Small trailing wheel under the nose of a robotic mower; 40,000 a year.

It runs on a fixed stainless pin of 6 mm, whose axis stands 35 mm above the lawn. The fork's legs are 30 mm apart at the pin and 29.3 mm apart at the crown, which lies 38 mm above the pin.

Needs:
1. Carry 104 N, the mower's whole weight, at 100 rpm.
2. Run for years in wet grass and grit without grease or a separate bearing.
3. Roll over turf without cutting a line into it, also while the caster swivels.
4. Keep the fork's legs from rubbing on the tread.

Without grease or a bearing, the wheel itself must be the bearing. PA6 runs on a steel pin, and the pressure is low: even if only 10 mm of the bore bears, it is 104 / (6 x 10) = 1.7 MPa. It is injection moulded.

The bore is 6.16 mm at the middle and widens slightly toward both ends for draft. The hub is 29.2 wide, so it meets the legs first, with 0.4 mm of play a side. The tread is only 26 wide and stays clear of them.

The radius is 35 at the middle. The tread is crowned and its edges are rounded, so they do not dig in when the caster swivels on turf. A 3.2 mm web in the middle, with six ribs of 1.8 mm on each side, joins hub and rim. The mould parts at the web, so both halves draw straight off.

The part in build123d (millimetres):

```python
"""Caster wheel; z runs along the pin, and the origin is the middle of the wheel."""

import math
from build123d import *

UP = Vector(0, 0, 1)
DRAFT = 1  # degrees, where a call gives no other; this wheel's ribs and bore have 0.5


def lean(height, draft=DRAFT):
    return abs(height) * math.tan(math.radians(draft))


def outline(points, z=0, grow=0):
    """A closed outline through corners (x, y, radius) listed anticlockwise, grown outward."""
    edges, arcs = [], []
    for a, b, c in zip(points[-1:] + points[:-1], points, points[1:] + points[:1]):
        p = Vector(b[0], b[1], z)
        come, go = (p - Vector(a[0], a[1], z)).normalized(), (Vector(c[0], c[1], z) - p).normalized()
        turn = math.atan2(come.cross(go).Z, come.dot(go))
        out = (come + go).cross(UP).normalized()
        p += out * (grow / math.cos(turn / 2))
        r = b[2] + math.copysign(1, turn) * grow if len(b) > 2 and b[2] else 0
        reach = r * math.tan(abs(turn) / 2)
        arcs.append((p - come * reach, p - out * math.copysign(r / math.cos(turn / 2) - r, turn), p + go * reach) if r else (p,))
    for arc, following in zip(arcs, arcs[1:] + arcs[:1]):
        edges += [*([Edge.make_three_point_arc(*arc)] if len(arc) > 1 else []), Edge.make_line(arc[-1], following[0])]
    return Wire(edges)


def slab(points, tip, root, draft=DRAFT, grow=0):
    """An outline drawn along z: as given (and grown) at the height tip, and growing by its draft toward root."""
    if not draft:
        return Solid.extrude(Face(outline(points, tip, grow)), (0, 0, root - tip))
    return Solid.make_loft([outline(points, tip, grow), outline(points, root, grow + lean(root - tip, draft))], ruled=True)


def web(a, b, thick, tip, root, draft=0.5):
    """A rib from a to b in plan, thick at its tip."""
    across = Vector(b[1] - a[1], a[0] - b[0]).normalized() * (thick / 2)
    return slab([(p[0] + s * across.X, p[1] + s * across.Y) for p, s in ((a, 1), (b, 1), (b, -1), (a, -1))], tip, root, draft)


def spun(*points):
    """To be turned about z, inside a builder: a half section of corners (r, z) or (r, z, radius), listed anticlockwise."""
    with BuildSketch(Plane.XZ) as section:
        add(Face(outline(list(points))))
    return section.sketch


def about_z(shape, count, start=0):
    return [Rot(0, 0, start + 360 * k / count) * shape for k in range(count)]


CASTER_R = 35
CASTER_WIDE = 26
CASTER_HUB = 29.2
CASTER_WALL = 3.2
PIN_D = 6

half, hub, web_half = CASTER_WIDE / 2, CASTER_HUB / 2, CASTER_WALL / 2
quarter = [(PIN_D / 2 + 0.08 + lean(hub, 0.5), hub - 0.5), (PIN_D / 2 + 0.6, hub), (6.3, hub), (6.6, web_half, 1), (CASTER_R - CASTER_WALL - 0.6, web_half, 1), (CASTER_R - CASTER_WALL - 0.35, half - 5), (CASTER_R - CASTER_WALL - 0.2, half),
           (CASTER_R - 1.8, half, 1), (CASTER_R - 0.3, half - 5, 12)]
with BuildPart() as wheel:
    revolve(spun(*[(p[0], -p[1], *p[2:]) for p in quarter], (CASTER_R, 0), *quarter[::-1], (PIN_D / 2 + 0.08, 0)), Axis.Z)
    add([rib for side in (1, -1) for rib in about_z(web((5, 0), (CASTER_R - 2.5, 0), 1.8, side * (half - 2), 0), 6)])

result = wheel.part
```
